Task: the front side wall of a conveyor support with 400 mm between its roller axles. It ties two cross bars together and anchors the toggle latch that holds the belt bed down. Allow for 100 N of upward pull at the latch.

Lengths are from the drive roller's axis toward the idler, heights from the axles. The cross bars meet the inner face at 90 and 345 mm, each with M6 screws at −39 and −78. The latch sits on the outer face at 200 mm; its M4 screws come from inside at −29 and −47. The bed's lower edge lies right above the wall at −16, and for removal the bed tips 3° toward the drive end about the 90 mm point. A rail's top lies at −105, and its outer face 35 mm inward of the wall.

One of these conveyors is weighed, so spare metal costs response. Operators touch this side and hose it every day. 600 a year.

The latch pulls between the cross bars, 110 mm from the nearer one, so the wall acts as a beam on edge. With 100 N on a 255 mm span, the moment is 100 × 110 × 145/255 = 6250 N·mm. A plate 83 mm high and 3.04 mm thick takes that at about 2 MPa, and the same gauge keeps the latch's small base from flexing it.

It is 304 sheet, laser-cut with its holes, bent once and brushed, since hands meet its edges. It runs from 45 to 368 mm, which is 45 and 23 mm past the outer screws, because nothing further out needs support.

The top edge is at −17, 1 mm clear of the bed. Below the 90 mm point it slopes down by 3° so that the bed can tip. The bottom edge is folded outward into a 20 mm lip, which stiffens it sideways. The wall ends 5 mm higher than the rail's top, and stands 35 mm outside it.

The part in OpenSCAD (millimetres):

```openscad
// Long latch wall.

$fn = 96;

SHEET = 3.04;
BRUSHED_EDGE = 0.3;  // brushed off the cut edges that a hand meets
CLEAR_M4 = 4.5;
CLEAR_M6 = 6.6;
LONG = 400;
ROLLER_D = 32;
BED_X = 138;
SUPPORT_H = 100;
LIP_X = 155;
CROSS_FROM = 90;
CROSS_SHORT_BY = 55;
LATCH_WALL_FROM = 45;
WALL_SHORT_BY = 32;
BED_TILT = 3;  // degrees by which an unlatched bed tips toward its motor
WALL_SCREWS = [-39, -78];
LATCH_SCREWS = [-29, -47];

eps = 0.01;
inner = BED_X - SHEET;
top = -ROLLER_D / 2 - 1;
wall_end = LONG - WALL_SHORT_BY;
cross_bars = [CROSS_FROM, LONG - CROSS_SHORT_BY];


// Extrudes an (x, z) section between two places along y.
module slab(from, to) {
    translate([0, to, 0])
        rotate([90, 0, 0])
            linear_extrude(to - from)
                children();
}

// The (x, z) area inside one skin of the bent sheet, past the sheet's ends by reach.
module inside_skin(x, z, radius, reach) {
    hull() {
        translate([x + radius, z + radius])
            circle(radius);
        translate([x, z + radius])
            square([LIP_X + reach - x, top + reach - z - radius]);
        translate([x + radius, z])
            square([LIP_X + reach - x - radius, top + reach - z]);
    }
}

module outer_skin() {
    inside_skin(inner, -SUPPORT_H, 2 * SHEET, 1);
}

module inner_skin() {
    inside_skin(BED_X, -SUPPORT_H + SHEET, SHEET, 2);
}

// The bent sheet, with both ends chamfered around the bend.
module folded(start, end, edge_break) {
    difference() {
        hull() {
            slab(start + edge_break, end - edge_break)
                outer_skin();
            slab(start, end)
                offset(delta = -edge_break) outer_skin();
        }
        slab(start - eps, end + eps)
            inner_skin();
        hull() {
            slab(start + edge_break, start + edge_break + eps)
                inner_skin();
            slab(start - 2 * eps, start - eps)
                offset(delta = edge_break + eps) inner_skin();
        }
        hull() {
            slab(end - edge_break - eps, end - edge_break)
                inner_skin();
            slab(end + eps, end + 2 * eps)
                offset(delta = edge_break + eps) inner_skin();
        }
    }
}

// Cuts off what a sheet has above z = 0, and chamfers both edges of the cut.
module trim(edge_break) {
    rotate([90, 0, 0])
        linear_extrude(3 * LONG, center = true)
            polygon([
                [-eps, -edge_break - eps],
                [edge_break, 0],
                [SHEET - edge_break, 0],
                [SHEET + eps, -edge_break - eps],
                [SHEET + eps, 3 * SHEET],
                [-eps, 3 * SHEET]
            ]);
}

// Holes through the wall at (y, z).
module drill(points, diameter) {
    for (p = points)
        translate([inner - eps, p[0], p[1]])
            rotate([0, 90, 0])
                cylinder(d = diameter, h = SHEET + 2 * eps);
}

// A wall at +x, with its foot folded outward.
module support_wall(start, edge_break) {
    difference() {
        folded(start, wall_end, edge_break);

        translate([inner, CROSS_FROM, top])
            trim(edge_break);
        translate([inner, CROSS_FROM, top])
            rotate([BED_TILT, 0, 0])  // lets the bed tip
                trim(edge_break);
        translate([LIP_X, CROSS_FROM, -SUPPORT_H + SHEET])
            rotate([0, 90, 0])
                trim(edge_break);

        drill([for (y = cross_bars, z = WALL_SCREWS) [y, z]], CLEAR_M6);
        drill([for (z = LATCH_SCREWS) [LONG / 2, z]], CLEAR_M4);
    }
}


mirror([1, 0, 0])
    support_wall(LATCH_WALL_FROM, BRUSHED_EDGE);
```
